Two hundred thousand small motors a year each need a first pinion for a servo's gear train, running at up to 15,000 rpm and passing 1.4 mN m at stall. Taking the motor's front face as zero, its 1.0 mm shaft ends at 2.3 mm and has a 1.04 mm knurl from 0.9 to 2.0 mm, a boss 4 mm across reaches 0.7 mm, and another wheel passes overhead at 3.15 mm. The pinion drives an acetal wheel 5.6 mm away that lies between 0.95 and 1.65 mm and has 46 teeth of module 0.2, 20 degree pressure angle and -0.3 profile shift.

Ten teeth give 4.6 : 1 against the 46-tooth wheel. A shift of +0.3 matches the wheel's and thickens the small teeth at their roots. The tooth force is only 1.4 mN m / 1.0 mm = 1.4 N, so plain nylon is strong enough, and it runs well on acetal.

The hub is the delicate place, with 0.3 mm between bore and tooth roots. One end is therefore closed, 0.55 mm thick, and the mould feeds the middle of it; the melt flows evenly down the hub and leaves no weld line to split. The closed end also sets the height, since it is pressed on until it meets the shaft's tip. The 0.99 mm bore lets the knurl's crests bite 0.025 mm a side, behind a lead-in. The 2.0 mm length covers the wheel's face and stays 0.3 mm under the wheel overhead.

The part in FreeCAD (millimetres):

```python
"""Motor pinion. Pressed on the knurl of the motor shaft until its closed end meets the shaft's.

Drawn upside down: z = 0 is the outside of the closed end, which sits 2.85 mm above the motor's front face, and +Z points to the motor.
"""

import math
import FreeCAD as App
import Part
from FreeCAD import Vector

LEAD_IN, LEAD_ANGLE = 0.3, 30  # at the mouth of each fit
STAGES = [
    (0.2, 20, (10, 0.3, 1), (46, -0.3, 1)),
    (0.2, 20, (14, 0.3, 1), (46, -0.3, 1)),
    (0.3, 20, (10, 0.35, 1), (30, -0.35, 1)),
    (0.35, 25, (8, 0.3, 0.9), (26, -0.155, 1)),
]
DEDENDUM, ROOT_ROUND = 1.25, 0.5  # modules; the round runs into the flanks without a notch
BACKLASH = 0.035
PRESS = 0.99  # a pressed bore over its shaft, which strains the nylon by 1 %
PINION_L = 2.0
PINION_CAP = 0.55
MOTOR_SHAFT_D = 1.0
LEAD_W = LEAD_IN * math.tan(math.radians(LEAD_ANGLE))


def polar(r, angle):
    return Vector(r * math.cos(angle), r * math.sin(angle), 0)


def spline(points):
    curve = Part.BSplineCurve()
    curve.interpolate(points)
    return curve.toShape()


def gear_outline(module, angle, teeth, shift, addendum, phase):
    """Involute teeth with round roots; the first tooth stands phase pitches from +X."""
    alpha, pitch = math.radians(angle), 2 * math.pi / teeth
    base = module * teeth / 2 * math.cos(alpha)
    tip, root = (module * (teeth / 2 + shift + k) for k in (addendum, -DEDENDUM))
    foot = max(root + ROOT_ROUND * module, base)
    thickness = math.pi / 2 + 2 * shift * math.tan(alpha) - BACKLASH / module / 2

    def half_angle(r):
        roll = math.acos(min(base / r, 1))
        return thickness / teeth + math.tan(alpha) - alpha - math.tan(roll) + roll

    radii = [foot + (tip - foot) * (k / 4) ** 1.5 for k in range(5)]
    rising, falling = ([polar(r, side * half_angle(r)) for r in radii] for side in (-1, 1))
    tooth = [
        spline(rising),
        Part.Arc(rising[-1], Vector(tip, 0, 0), falling[-1]).toShape(),
        spline(falling[::-1]),
        Part.Arc(falling[0], polar(root, pitch / 2), polar(foot, pitch - half_angle(foot))).toShape(),
    ]
    return Part.Face(Part.Wire([
        edge.rotated(Vector(0, 0, 0), Vector(0, 0, 1), (k + phase) * 360 / teeth)
        for k in range(teeth) for edge in tooth
    ]))


def pinion_outline(stage):
    module, angle, pinion, _ = STAGES[stage]
    return gear_outline(module, angle, *pinion, 0)


bore = MOTOR_SHAFT_D * PRESS
pinion = pinion_outline(0).extrude(Vector(0, 0, PINION_L))
pinion = pinion.cut(Part.makeCylinder(bore / 2, PINION_L - PINION_CAP, Vector(0, 0, PINION_CAP)))
pinion = pinion.cut(Part.makeCone(bore / 2, bore / 2 + LEAD_W, LEAD_IN, Vector(0, 0, PINION_L - LEAD_IN)))

result = pinion
Part.show(result)
```
